Under the base of a small tracked teaching robot, this part carries the line sensor's board and gives pupils further places for M4 screws on an 8 mm grid; 5,000 are needed a year. Measured from the robot's centre at the lower ends of four M4 pillars, 6 mm across flats and chamfered to 5.2 mm at those ends, the pillars stand at x ±8, y ±8 mm, the base beam's two side flanges (28 mm apart over their outsides) end 8 mm higher, and the board lies flat underneath with four 4.2 mm holes in line with the pillars and a jack on its upper face from y = 16.5 mm back. If the robot grounds on an obstacle indoors, either end of the part may take its full weight of 12 N from below, and there is room for it out to x ±55 mm.

Five thousand a year pay for a press tool, so this is a channel stamped and folded from 2 mm aluminium 5052-H32 and anodised. It is 100 mm long and 28 mm wide, which keeps it 2.5 mm clear of the jack.

At 10 mm overall height its side flanges rise 8 mm above the web and meet those of the base beam edge to edge. A blow from below then passes straight up. If the web worked alone, 12 N at the end would put 0.31 N m on the slots at x = ±24, where 9.8 mm of web remains: 48 MPa, well under yield.

Four round 4.2 mm holes take the pillars' screws. Elsewhere, slots run over the bends at x = ±24 and ±40, so an M4 screw can enter from below or from the side. The folded ends have two more holes each, 16 mm apart, with 2 mm reliefs at the corners. No M4 nut fits behind these: it needs 3.5 mm from the hole's centre, and the web is only 3 mm away. So each end takes a steel nut strip like those in the base beam, 23 x 7 x 4 mm with three M4 threads 8 mm apart, of which the outer two serve here. Its lower edge is 2.9 mm from their centres and bevelled 1.6 mm to clear the bend, and its length leaves 0.5 mm to each side flange. Two more strips per robot are asked of their designer. A strip goes in before the beam is screwed up, held by the screws of whatever the end carries. An end that carries nothing goes without, as a loose strip would rattle, and to use it later a pupil takes the beam off.

The round 4.2 mm holes reach into the bends, by 1.1 mm at the folded ends and by 0.1 mm at the pillars. Punched in the flat sheet they would be drawn oval, so the tool pierces them after folding. The side flanges have no holes at x = ±8: the pillars stand 1 mm behind them, which leaves no room for a screw and nut.

CAD program (build123d, mm):

```python
"""Belly beam, drawn upside down: the web's outer face, which lies on the board, is at z = 0, and the flanges point to -z.
The pillars' lower ends are at z = -2. The same program draws three other beams of the robot, "shoulder", "base" and "spine"; here it builds only "belly", whose round 4.2 mm holes are pierced after folding."""

import math
from build123d import *

GRID = 8
HOLE = 4.2
BIG_HOLE = 8
SHEET, BEND_R = 2, 2
BEND_ZONE = SHEET + BEND_R
CHANNEL_W, CHANNEL_H = 28, 10
SHOULDER_L, BASE_L, SPINE_L = 100, 114, 132
END_HOLE = 5  # holes of the end flanges, below the web
SLOT_ROW, SLOT_DROP = 7, 6  # where a slot ends on the web and on the flange
CORNER_GAP, RELIEF, FLANGE_R = 0.2, 2, 1
END_W = CHANNEL_W - 2 * (SHEET + CORNER_GAP)
SPINE_END, SPINE_SIDE_GAP = 8.4, 2.5  # not used for the belly beam
LEAN = 5.5  # degrees; not used for the belly beam
PLATE_SCREW_X = 32
DOWN = (Align.CENTER, Align.CENTER, Align.MAX)


def sheet_section(points, thickness, radius, plane):
    """The section of bent sheet whose middle runs through the points."""
    with BuildSketch(plane) as section:
        with BuildLine():
            FilletPolyline(*points, radius=radius + thickness / 2)
        trace(line_width=thickness)
    return section.sketch


def grid_row(count, pitch=GRID):
    return [(k - (count - 1) / 2) * pitch for k in range(count)]


CHANNELS = {  # length, slots, bend of the -x end, length of the end flanges, how far the side flanges stop short
    "shoulder": (SHOULDER_L, grid_row(6, 2 * GRID), 90, (CHANNEL_H, CHANNEL_H), CORNER_GAP),
    "base": (BASE_L, grid_row(6, 2 * GRID), 90, (CHANNEL_H, CHANNEL_H), CORNER_GAP),
    "belly": (SHOULDER_L, [x for x in grid_row(6, 2 * GRID) if abs(x) > GRID], 90, (CHANNEL_H, CHANNEL_H), CORNER_GAP),
    "spine": (SPINE_L, grid_row(8, 2 * GRID), 90 - LEAN, (CHANNEL_H, SPINE_END), SPINE_SIDE_GAP),
}


def channel_big_holes(kind):
    return grid_row(7 if kind == "spine" else 5, 2 * GRID)


def channel_ends(kind):
    """Each end flange: the side it is on, its bend, its length, and a plane on its outer face at the holes."""
    length, _, first_bend, flanges, _ = CHANNELS[kind]
    for side, bend, flange in zip((-1, 1), (first_bend, 90), flanges):
        c, s = math.cos(math.radians(bend)), math.sin(math.radians(bend))
        yield side, bend, flange, Plane((side * (length / 2 + END_HOLE * c), 0, -END_HOLE * s), (0, 1, 0), (side * s, 0, c))


kind = "belly"

length, slots, _, _, side_gap = CHANNELS[kind]
mid_y, mid_z = (CHANNEL_W - SHEET) / 2, -SHEET / 2
with BuildPart() as beam:
    extrude(sheet_section([(-mid_y, -CHANNEL_H), (-mid_y, mid_z), (mid_y, mid_z), (mid_y, -CHANNEL_H)], SHEET, BEND_R, Plane.YZ), length / 2 - side_gap, both=True)
    fillet(beam.edges().filter_by(Axis.Y).group_by(Axis.Z)[0], FLANGE_R)
    with Locations(*[(side * length / 2, 0, 0) for side in (-1, 1)]):
        Box(2 * (BEND_ZONE + RELIEF), CHANNEL_W, BEND_ZONE, align=DOWN, mode=Mode.SUBTRACT)
    for side, bend, flange, face in channel_ends(kind):
        root_x, corner_x = length / 2 - BEND_ZONE - RELIEF, length / 2 - SHEET / 2 * math.tan(math.radians(bend / 2))
        run = flange - (length / 2 - corner_x)
        tip = (side * (corner_x + run * math.cos(math.radians(bend))), mid_z - run * math.sin(math.radians(bend)))
        extrude(sheet_section([(side * root_x, mid_z), (side * corner_x, mid_z), tip], SHEET, BEND_R, Plane.XZ), END_W / 2, both=True)
        with Locations(*[(side * root_x, y * CHANNEL_W / 2, 0) for y in (-1, 1)]):
            Box(RELIEF, 2 * BEND_ZONE, BEND_ZONE, align=(Align.MIN if side > 0 else Align.MAX, Align.CENTER, Align.MAX), mode=Mode.SUBTRACT)
        with Locations(face), GridLocations(2 * GRID, 0, 2, 1):
            Cylinder(HOLE / 2, 2 * SHEET + 1, mode=Mode.SUBTRACT)
    with BuildSketch():
        with Locations(*[(x, 0) for x in channel_big_holes(kind)]):
            Circle(BIG_HOLE / 2)
        with Locations(*[(x, y * CHANNEL_W / 2) for x in slots for y in (-1, 1)]):
            SlotCenterToCenter(CHANNEL_W - 2 * SLOT_ROW, HOLE, rotation=90)
        if kind == "belly":
            with GridLocations(2 * GRID, 2 * GRID, 2, 2):
                Circle(HOLE / 2)
    extrude(amount=-BEND_ZONE, mode=Mode.SUBTRACT)
    with BuildSketch(Plane.XZ.offset(mid_y), Plane.XZ.offset(-mid_y)):
        with Locations(*[(x, -(SLOT_DROP + BEND_ZONE) / 2) for x in slots]):  # the belly beam has none at x = -8 and 8, where the pillars stand close behind
            SlotCenterToCenter(SLOT_DROP - BEND_ZONE, HOLE, rotation=90)
        if kind == "spine":
            with Locations((0, -SLOT_DROP)):
                Circle(HOLE / 2)
    extrude(amount=SHEET, both=True, mode=Mode.SUBTRACT)
    if kind == "shoulder":
        with Locations(Plane.XZ.offset(-mid_y)), Locations(*[(x, -SLOT_DROP) for x in (-PLATE_SCREW_X, PLATE_SCREW_X)]):
            Cylinder(HOLE / 2, SHEET + 1, mode=Mode.SUBTRACT)

result = beam.part
```
